- Lower half of a lockable tilting joint between a height tube and the drums above.
- Datum: the joint's horizontal bolt axis, and the plane where the two halves mesh.
- The tube, 25 mm outside, comes from straight below, its axis in the mesh plane. It is bedded in retaining compound, with 0.12 mm of clearance across the diameter, and fixed with a 4 mm cross pin.
- The upper half has 72 pointed radial teeth between radii of 13.3 and 19 mm, and a round pocket 26 mm wide at its mouth, narrowing by 1.5° a side, and 9.5 mm deep from the mesh plane.
- An M8 carriage bolt passes through, with an 8 mm square neck and a 20 mm head on this side. It must not turn.
- A 14 mm spring round the bolt parts the halves by 2.5 mm when slack; they must stay centred.
- Moments: 53 Nm about the bolt, 63 Nm across it.
- Damp rooms; 3,000 a year.

Teeth, square hole and socket in one piece call for zinc die casting, finished in black powder with the fits masked.

The disc has a radius of 19 mm to match the other half. Its 72 teeth are about 1.6 mm deep at the rim, so the 2.5 mm lift frees them. Fifty-three newton metres at a mean radius of 16 mm is 3.3 kN, shared by all the teeth.

A tapered pilot rises 8.5 mm into the other half's pocket with 0.2 mm of play. It is still about 5 mm inside when the discs are parted. Its 20 mm bore houses the spring.

A square hole in a 5 mm web holds the bolt's neck, and a recess behind the web takes its head. The neck of the casting has a bored socket for the tube, 29 mm deep with 3 mm walls, and a cross hole for the pin. A hollow in the neck avoids a thick lump of zinc.

The model, in FreeCAD:

```python
"""Lower tilter."""

import FreeCAD as App
import Part
from FreeCAD import Vector
from math import radians, tan

DISC_R = 19
DISC_T = 14.5
DISC_WEB = 5
POCKET_D = 26
TEETH, TOOTH_ANGLE, TOOTH_LAND, TOOTH_BASE = 72, 50, 0.12, 1.1
PILOT_H, PILOT_BORE, POCKET_DRAFT = 8.5, 20, 1.5  # the lower disc's pilot centres the upper one
SOCKET_WALL = 3
SOCKET_FLOOR = 22
LOWER_END = 51
LOWER_PIN = 37
NECK_SQUARE = 9  # takes the square neck of a DIN 603 M8 bolt
SLIDER_D = 25
PIN_D = 4
BOND = 0.12
PLAY = 0.2
DRAFT = 1
CORE_DRAFT = 2
CORE_STOCK = 0.6
LEAD_IN = 0.5
HEAD_X = -TOOTH_BASE - DISC_WEB  # where the bolt's head bears in the lower tilter


def outline(points):
    """A closed polygon."""
    return Part.makePolygon(points + points[:1])


def slab(points, reach):
    """A prism on (x, z) points that reaches equally far to both sides of y = 0."""
    face = Part.Face(outline([Vector(x, -reach, z) for x, z in points]))
    return face.extrude(Vector(0, 2 * reach, 0))


def round_rim(shape, centre, radius):
    """Fillet the circular edge around centre."""
    rim = [edge for edge in shape.Edges if (edge.CenterOfMass - centre).Length < 1e-5]
    return shape.makeFillet(radius, rim)


def boss(d, start, end, draft=DRAFT, tip=0):
    """A round boss, d across at start, that narrows toward end; tip rounds that end's edge."""
    way = end - start
    cone = Part.makeCone(d / 2, d / 2 - way.Length * tan(radians(draft)), way.Length, start, way)
    if tip:
        cone = round_rim(cone, end, tip)
    return cone


def core(d, start, end, draft=CORE_DRAFT, tip=0):
    return boss(d, start, end, draft, tip)


def bore(d, start, end):
    way = end - start
    return Part.makeCylinder(d / 2, way.Length, start, way)


def seat(d, start, end):
    """A bored seat for a tube, with a lead-in at start."""
    way = (end - start).normalize()
    lead_in = core(d + 2 * LEAD_IN, start, start + way * LEAD_IN, 45)
    return bore(d, start, end).fuse(lead_in)


def face_teeth(inside):
    """A ring of pointed radial teeth that mesh about z = 0; all flanks meet at the disc's centre."""
    flank = tan(radians(TOOTH_ANGLE / 2))
    rise = tan(radians(180 / TEETH)) / 2 / flank
    sections = []
    for r in (inside / 2 - 0.3, DISC_R + 1):
        top = r * rise - TOOTH_LAND / 4 / flank
        width = (r * rise + top) * flank
        sections.append(outline([Vector(r, 0, -r * rise), Vector(r, width, top), Vector(r, -width, top)]))
    gap = Part.makeLoft(sections, True, True)
    gaps = [
        gap.rotated(Vector(0, 0, 0), Vector(0, 0, 1), (90 + 360 * i) / TEETH)
        for i in range(TEETH)
    ]
    profile = outline([
        Vector(inside / 2, 0, -TOOTH_BASE),
        Vector(DISC_R, 0, -TOOTH_BASE),
        *[Vector(r, 0, r * rise - TOOTH_LAND / 2 / flank) for r in (DISC_R, inside / 2)],
    ])
    ring = Part.Face(profile).revolve(Vector(0, 0, 0), Vector(0, 0, 1), 360)
    return ring.cut(Part.makeCompound(gaps))


def tilter_half(tube_d, end):
    """The disc faces +z, and the neck points along +x."""
    r, shoulder = tube_d / 2 + SOCKET_WALL, DISC_R + 0.6
    profile = outline([
        Vector(x, y, 0)
        for x, y in [(6, 0), (6, 12), (14, r), (end - 0.3, r), (end, r - 4.5), (end, 0)]
    ])
    neck = Part.Face(profile).revolve(Vector(0, 0, 0), Vector(1, 0, 0), 360)
    neck = round_rim(neck, Vector(end - 0.3, 0, 0), 1)
    room = slab(  # room for the other disc
        [(0, -TOOTH_BASE), (shoulder, -TOOTH_BASE), (shoulder + 0.6, 2 * r), (0, 2 * r)],
        2 * r,
    )
    disc = boss(2 * DISC_R, Vector(0, 0, -TOOTH_BASE), Vector(0, 0, -DISC_T))
    return neck.cut(room).fuse(disc).removeSplitter()


def lower_tilter_casting():
    pilot = POCKET_D - PLAY + 4 * TOOTH_BASE * tan(radians(POCKET_DRAFT))
    hollow_end = POCKET_D / 2 + 3
    hollow_top = -4 - (SOCKET_FLOOR - hollow_end) * tan(radians(3))
    hollow = boss(SLIDER_D - 4, Vector(SOCKET_FLOOR, 0, 0), Vector(hollow_end, 0, 0), 3).common(  # hollow in the neck
        slab(
            [(SOCKET_FLOOR, -4), (hollow_end, hollow_top), (hollow_end, -SLIDER_D), (SOCKET_FLOOR, -SLIDER_D)],
            SLIDER_D,
        )
    )
    half = (NECK_SQUARE - 1) / 2
    sections = []
    for depth in (0, DISC_WEB + 1):  # runs on into the pocket for the bolt's head
        z = -TOOTH_BASE - depth
        corners = [Vector(-half, -half, z), Vector(half, -half, z), Vector(half, half, z), Vector(-half, half, z)]
        sections.append(outline(corners).makeOffset2D(0.5 - depth * tan(radians(1.5))))
    square = Part.makeLoft(sections, True, True)
    return (
        tilter_half(SLIDER_D, LOWER_END)
        .cut(core(SLIDER_D - CORE_STOCK, Vector(LOWER_END, 0, 0), Vector(SOCKET_FLOOR, 0, 0), 1.5, 0.5))
        .cut(hollow)
        .fuse(boss(pilot, Vector(0, 0, -TOOTH_BASE), Vector(0, 0, PILOT_H), POCKET_DRAFT, 0.8))
        .removeSplitter()
        .cut(core(PILOT_BORE, Vector(0, 0, PILOT_H), Vector(0, 0, -TOOTH_BASE), tip=0.8))
        .cut(core(POCKET_D, Vector(0, 0, -DISC_T - 1), Vector(0, 0, HEAD_X), tip=0.8))  # takes the bolt's head
        .cut(square)
        .fuse(face_teeth(POCKET_D - 1))
        .removeSplitter()
    )


result = (
    lower_tilter_casting()
    .cut(seat(SLIDER_D + BOND, Vector(LOWER_END, 0, 0), Vector(SOCKET_FLOOR, 0, 0)))
    .cut(bore(PIN_D, Vector(LOWER_PIN, 0, -SLIDER_D), Vector(LOWER_PIN, 0, SLIDER_D)))
    .removeSplitter()
)
Part.show(result)
```
